Two toothed belts run in the open side of a robot's wrist arm. This part closes that side.

Coordinates (forward, up) in mm from the wrist's bending axis:
- The rim of the arm is a line drawn tight round circles (−380, −66) R16, (0, 0) R57, (−188, 76) R60 and (−368, 108) R28, and bowed inward along (−160, −135) R146.
- M4 threads: (−386, −71), (−388, 30), (−380, 124), (−286, 128), (−176, 126), (−64, 79), (45, 18), (8, −48), (−203, 13), (−298, −33).
- A 1.5 mm rubber gasket lies between; it must be squeezed evenly to 1.2 mm.
- A motor shaft at (−332, 94) stands 25 mm out past the gasket.
- Spatter, dust and knocks; IP54.
- 400 a year.

The gasket needs a stiff rim: between the screws at (8, −48) and (−203, 13) the cover spans 220 mm unaided. Flat sheet would bow there, and the shaft needs depth anyway. A cast dish 31 mm high answers both.

It is sand cast in A356, as cast apart from its faced joint and drilled holes; dies would not pay at 400 a year. The roof is 4 mm thick, which leaves 27 mm inside and 2 mm over the shaft. The sides have 6° of draft and a 12 mm rounded edge, which sheds knocks.

Ten bosses carry the screw force straight to the rim, so the roof is not bent. Their heads sit in 8 mm counterbores, 12 mm deep from the roof's level, clear of knocks, with 19 mm of metal under them. The rounded edge cuts the outer lips down to 6 to 8 mm, which still covers the 4 mm heads.

The part in build123d (millimetres):

```python
"""Side cover, drawn on its joint face, z = 0: x is forward and y is up from the wrist's bending axis, and z points out of the arm."""

import math
from dataclasses import dataclass
from functools import cache
from build123d import *

FOREARM_L = 1020  # J3 to the wrist centre
DRAFT = 1.5  # the default; this cover has COVER_DRAFT
STOCK = 3  # on cast faces that are machined
PITCH = {3: 0.5, 4: 0.7, 5: 0.8, 6: 1, 8: 1.25, 10: 1.5, 12: 1.75, 16: 2}
TAP_DRILL = {3: 2.5, 4: 3.3, 5: 4.2, 6: 5, 8: 6.8, 10: 8.5, 12: 10.2, 16: 14}
CLEARANCE = {3: 3.4, 4: 4.5, 5: 5.5, 6: 6.6, 8: 9, 10: 11, 12: 13.5, 16: 18}
DRILL_POINT = 140
X, Y, Z = Vector(1, 0, 0), Vector(0, 1, 0), Vector(0, 0, 1)
ORIGIN = (0, 0, 0)


def polar(r, angle):
    return r * math.cos(math.radians(angle)), r * math.sin(math.radians(angle))


def lean(height, draft=DRAFT):
    return height * math.tan(math.radians(draft))


def facing(at, out):
    """The plane through a point, with its z along out."""
    return Plane(Vector(at), x_dir=Y if abs(out.X) > 0.9 else X, z_dir=out)


def on(at, out, turn=0):
    return facing(at, out).location * Rot(0, 0, turn)


def ring(at, out, pcd, count, start=0, skip=()):
    """The points of a bolt circle."""
    return [facing(at, out).from_local_coords(polar(pcd / 2, start + 360 * k / count)) for k in range(count) if k not in skip]


def oblong(x0, x1, y0, y1, r=0):
    return [(x0, y0, r), (x1, y0, r), (x1, y1, r), (x0, y1, r)]


def closed(turns):
    """A face from its turns: each is a point or the three points of an arc, and straight lines join them."""
    edges = []
    for turn, after in zip(turns, turns[1:] + turns[:1]):
        if len(turn) == 3:
            edges.append(Edge.make_three_point_arc(*turn))
        if (after[0] - turn[-1]).length > 1e-6:
            edges.append(Edge.make_line(turn[-1], after[0]))
    face = Face(Wire(edges))
    return face if face.normal_at().Z > 0 else -face


def outline(corners):
    """A polygon through corners (x, y) or (x, y, radius)."""
    points, turns = [Vector(c[0], c[1]) for c in corners], []
    for k, (corner, p) in enumerate(zip(corners, points)):
        r = corner[2] if len(corner) > 2 else 0
        a, b = (points[k - 1] - p).normalized(), (points[(k + 1) % len(points)] - p).normalized()
        half = math.radians(a.get_angle(b)) / 2
        turns.append([p + a * (r / math.tan(half)), p + (a + b).normalized() * (r / math.sin(half) - r), p + b * (r / math.tan(half))] if r else [p])
    return closed(turns)


def wrap(circles, inset=0):
    """The outline that a string takes, anticlockwise, round circles (x, y, r); it passes inside those with a negative r."""
    circles = [(Vector(x, y), r - inset) for x, y, r in circles]
    sides = [math.degrees(math.atan2((q - p).Y, (q - p).X) - math.acos((r - s) / (q - p).length)) for (p, r), (q, s) in zip(circles, circles[1:] + circles[:1])]
    turns = []
    for k, (p, r) in enumerate(circles):
        sweep = (sides[k] - sides[k - 1]) % 360 - (360 if r < 0 else 0)
        turns.append([p + Vector(polar(r, sides[k - 1] + sweep * part)) for part in (0, 0.5, 1)])
    return closed(turns)


def slab(face, height, draft=DRAFT, edge=0):
    """A face drawn up with draft, its far edge rounded."""
    with BuildPart() as part:
        extrude(face, amount=height, taper=draft)
        if edge:
            fillet(part.faces().sort_by(Axis.Z)[-1].edges(), edge)
    return part.part


def spun(profile, at=ORIGIN, axis=Z):
    """A profile of corners (r, height) or (r, height, radius), revolved about an axis."""
    with BuildPart() as part:
        revolve(Plane.XZ * outline(profile), Axis.Z)
    return facing(at, axis) * part.part


@dataclass(frozen=True)
class Holes:
    """Like holes. at: their mouths; out: the way out of the metal; spot: a counterbore (diameter, height) that ends at the mouth."""

    kind: str  # drill, tap or ream
    d: float
    depth: float
    out: Vector
    at: list
    through: bool = False
    spot: tuple = None

    @property
    def drill(self):
        return TAP_DRILL[self.d] if self.kind == "tap" else round(self.d - 0.2, 1) if self.kind == "ream" else self.d

    @property
    def drilled(self):
        return self.depth + (0 if self.through or self.kind == "drill" else 3 * PITCH[self.d] if self.kind == "tap" else 0.5)

    def cutters(self):
        head = [(0, self.spot[1]), (self.spot[0] / 2, self.spot[1]), (self.spot[0] / 2, 0), (self.d / 2, 0)] if self.spot else [(0, 0.5), (self.d / 2, 0.5)]
        core = [(self.drill / 2, -self.depth), (self.drill / 2, -self.drilled)] if self.drilled > self.depth else []
        point = 0 if self.through else lean(self.drill / 2, 90 - DRILL_POINT / 2)
        hole = spun([*head, (self.d / 2, -self.depth), *core, (0, -self.drilled - point)])
        return [on(p, self.out) * hole for p in self.at]

    def mates(self, kind, d, depth, gap=0, flip=False, shift=ORIGIN, **more):
        """The holes in line with these in another piece, gap further out."""
        return Holes(kind, d, depth, -self.out if flip else self.out, [Vector(p) + self.out * gap + Vector(shift) for p in self.at], **more)


@dataclass(frozen=True)
class Flat:
    """A face milled at a level, within an outline drawn in the facing plane."""

    out: Vector
    at: tuple
    corners: list
    above: float = STOCK

    def cutters(self):
        return [facing(self.at, self.out) * Solid.extrude(outline(self.corners), Z * (self.above + 0.5))]


def machine(*features):
    for feature in features:
        add(feature.cutters(), mode=Mode.SUBTRACT)


@dataclass(frozen=True)
class Wave:
    """A hollow strain-wave unit on its crossed roller bearing. The flange seats on z = 0, the output looks up and the input down."""

    size: int
    ratio: int
    torque: tuple  # N m: rated, peak
    drag: float  # N m that its seals, bearings and grease take at the input, with no load
    grams: tuple  # housing, output, input
    od: float
    flange: float
    case: tuple  # bolt circle, count, thread
    body: float
    depth: float
    top: float
    bottom: float
    bore: float
    shaft: float
    out: float
    hub: tuple  # bolt circle, count, thread
    end: tuple  # input end: diameter, bolt circle, thread

    def dowel(self, at, out, turn=0):
        """Where the pin stands that clocks what the output carries."""
        return ring(at, out, self.hub[0], 1, turn + 180 / self.hub[1])


J4_UNIT = Wave(32, 50, (76, 216), 0.85, (3060, 900, 400), 147, 11, (132, 12, 5), 115, 32.5, 25, 39.5, 36, 44, 97, (72, 12, 5), (66, 57, 4))
J4_SEAT_X = 237
J4_OUT_X = J4_SEAT_X + J4_UNIT.top
J4_FLANGE_T = 12
TUBE_X = J4_OUT_X + J4_FLANGE_T
TUBE_L = 331
ROOT_X = TUBE_X + TUBE_L - FOREARM_L
SIDE = [(-380, -66, 16), (-160, -135, -146), (0, 0, 57), (-188, 76, 60), (-368, 108, 28)]
COVER_H = 31
COVER_DRAFT = 6
COVER_WALL = 4
SIDE_SCREWS = [(-386, -71), (-388, 30), (-380, 124), (-286, 128), (-176, 126), (-64, 79), (45, 18), (8, -48), (-203, 13), (-298, -33)]
SIDE_BOSS_R, SIDE_GRIP = 6, 19
SIDE_COVER_HOLES = Holes("drill", CLEARANCE[4], SIDE_GRIP, Z, [(x, z, SIDE_GRIP) for x, z in SIDE_SCREWS], True, (8, COVER_H - SIDE_GRIP))
SIDE_COVER_CUTS = [Flat(-Z, ORIGIN, oblong(ROOT_X - 10, 80, -160, 105)), SIDE_COVER_HOLES]


@cache
def side_cover_skin():
    with BuildPart() as part:
        add(Pos(0, 0, -STOCK) * slab(wrap(SIDE, -lean(STOCK, COVER_DRAFT)), COVER_H + STOCK, COVER_DRAFT, 12))
    return part.part


@cache
def side_cover_room():
    with BuildPart() as part:
        add(Pos(0, 0, -STOCK) * slab(wrap(SIDE, COVER_WALL + 0.5), COVER_H + STOCK - COVER_WALL, COVER_DRAFT, 8))
        with Locations(*SIDE_SCREWS):
            add(spun([(0, -STOCK), (SIDE_BOSS_R, -STOCK), (SIDE_BOSS_R + 2, COVER_H), (0, COVER_H)]), mode=Mode.SUBTRACT)
    return part.part


with BuildPart() as part:
    add(side_cover_skin())
    add(side_cover_room(), mode=Mode.SUBTRACT)
    machine(*SIDE_COVER_CUTS)

result = part.part
```
